A pump motor's shell is rolled from 1.8 mm mild steel and welded along one seam. The weld ends near the rear, and we want a strap across the seam there to cover that end and tie the two edges together.

Taking the shell's rear end as datum, the strap's middle lies 16 mm forward of it, centred on the seam. The shell is 168 mm in outside diameter. The strap must stay ahead of the rear end, where the end shield begins. Cooling air flows forward along the shell in a layer about 6.4 mm deep, which the strap should disturb little.

Afterwards an expander stretches shell and strap together to size, and both are painted. The pump stands in damp rooms of up to 40 °C. Quantity: 3,000 a year.

I weld the strap on, and it must then stretch with the mild steel shell, so I use the same kind of steel, DC01. A laser cuts the blank, and rolls curve it to an inside radius of 84 mm, so that it lies close on the shell for welding.

It measures 53 mm round the shell and 18 mm along it. That gives 26.5 mm of hold on each side of the seam. Its rear edge stays 7 mm ahead of the shell's end, clear of the end shield.

The sheet is 1.52 mm thick, so about 4.9 mm of the 6.4 mm air layer stays free above it. The corners are rounded to 3 mm.

The model, in FreeCAD:

```python
"""Seam strap.

X is the shell's axis. x = 0 is the strap's middle, 16 mm forward of the shell's rear end, and Z points out through the seam.
"""

import FreeCAD as App
import Part
from FreeCAD import Vector
from math import degrees

SHELL_D = 168
STRAP_SIZE = (18, 53)
STRAP_CORNER = 3
STRAP_T = 1.52


def band(x0, x1, d0, d1):
    """The section of a plain ring about X."""
    points = [(x0, d0 / 2), (x1, d0 / 2), (x1, d1 / 2), (x0, d1 / 2)]
    corners = [Vector(x, 0, r) for x, r in points]
    return Part.Face(Part.makePolygon(corners + corners[:1]))


size = STRAP_SIZE
thickness = STRAP_T
corner = STRAP_CORNER

half = degrees(size[1] / (SHELL_D + thickness))
section = band(-size[0] / 2, size[0] / 2, SHELL_D, SHELL_D + 2 * thickness)
section.rotate(Vector(0, 0, 0), Vector(1, 0, 0), -half)
patch = section.revolve(Vector(0, 0, 0), Vector(1, 0, 0), 2 * half)
patch = patch.makeFillet(
    corner,
    [e for e in patch.Edges if isinstance(e.Curve, Part.Line) and abs(e.Length - thickness) < 0.01],
)

result = patch
Part.show(result)
```
